The sheet-steel hood of a delivery robot is screwed down at its top, out of sight under a weighed deck. Its thin top sheet can't take the screws alone. One bar under the front of the sheet and one under the rear spread the load.

- Top sheet: 1.2 mm steel, upper face taken as height 0; an 11 mm hole above each screw.
- Two pillars under each bar, 16 mm across and 276 mm apart, with M4 threads. They are cut to length to suit the bar.
- The weighed deck hangs 3 mm above the sheet and must touch nothing, so no screw may stand above height 0.
- Someone may lean on the hood: take 80 N at the middle of one bar.
- 200 a year.

Leaning is the case that sizes the bar. Taken alone, on pillars 276 mm apart, it sees 80 x 276 / 4 = 5,520 N mm. A section of 24 x 3 mm has 36 mm³, so the stress is 153 MPa, and S235 allows 235. At 2 mm it would reach 345 MPa.

Plain flat steel is enough: laser-cut, then stitched to the underside of the top sheet and coated with it. Each end reaches 12 mm beyond its screw, which makes 300 mm, and the corners are rounded to 4 mm.

The holes are countersunk for M4. Sunk heads end level with the bar, 1.2 mm below the sheet's upper face, and go in through the 11 mm holes. Button heads would stand 1 mm above the sheet, in the deck's air gap.

The model, in OpenSCAD:

```openscad
// Hood bar. Here z = 0 is the bar's underside, 4.2 mm below the top sheet's upper face.

$fn = 96;
eps = 0.01;

HOOD_PILLARS = [for (x = [-135, 115], y = [-138, 138]) [x, y]];
HOOD_BAR_T = 3;
CLEAR = 4.5;  // M4 clearance
SINK = 9;  // countersink for M4 ISO 10642 heads

HOOD_BAR_HOLES = [for (i = [0, 1]) [0, HOOD_PILLARS[i][1]]];

// A solid of revolution about Z from [diameter, z] corners.
module turned(outline) {
    rotate_extrude()
        polygon([for (p = outline) [p[0] / 2, p[1]]]);
}

// A countersunk clearance hole that runs down from z = 0.
module sunk_hole(thickness) {
    turned([
        [0, eps],
        [SINK, eps],
        [SINK, 0],
        [CLEAR, (CLEAR - SINK) / 2],
        [CLEAR, -thickness - eps],
        [0, -thickness - eps]
    ]);
}

module rounded_rectangle(width, height, r) {
    offset(r = r)
        square([width - 2 * r, height - 2 * r], center = true);
}

difference() {
    linear_extrude(HOOD_BAR_T)
        rounded_rectangle(24, norm(HOOD_BAR_HOLES[1] - HOOD_BAR_HOLES[0]) + 24, 4);
    for (p = HOOD_BAR_HOLES)
        translate([p[0], p[1], HOOD_BAR_T])
            sunk_hole(HOOD_BAR_T);
}
```
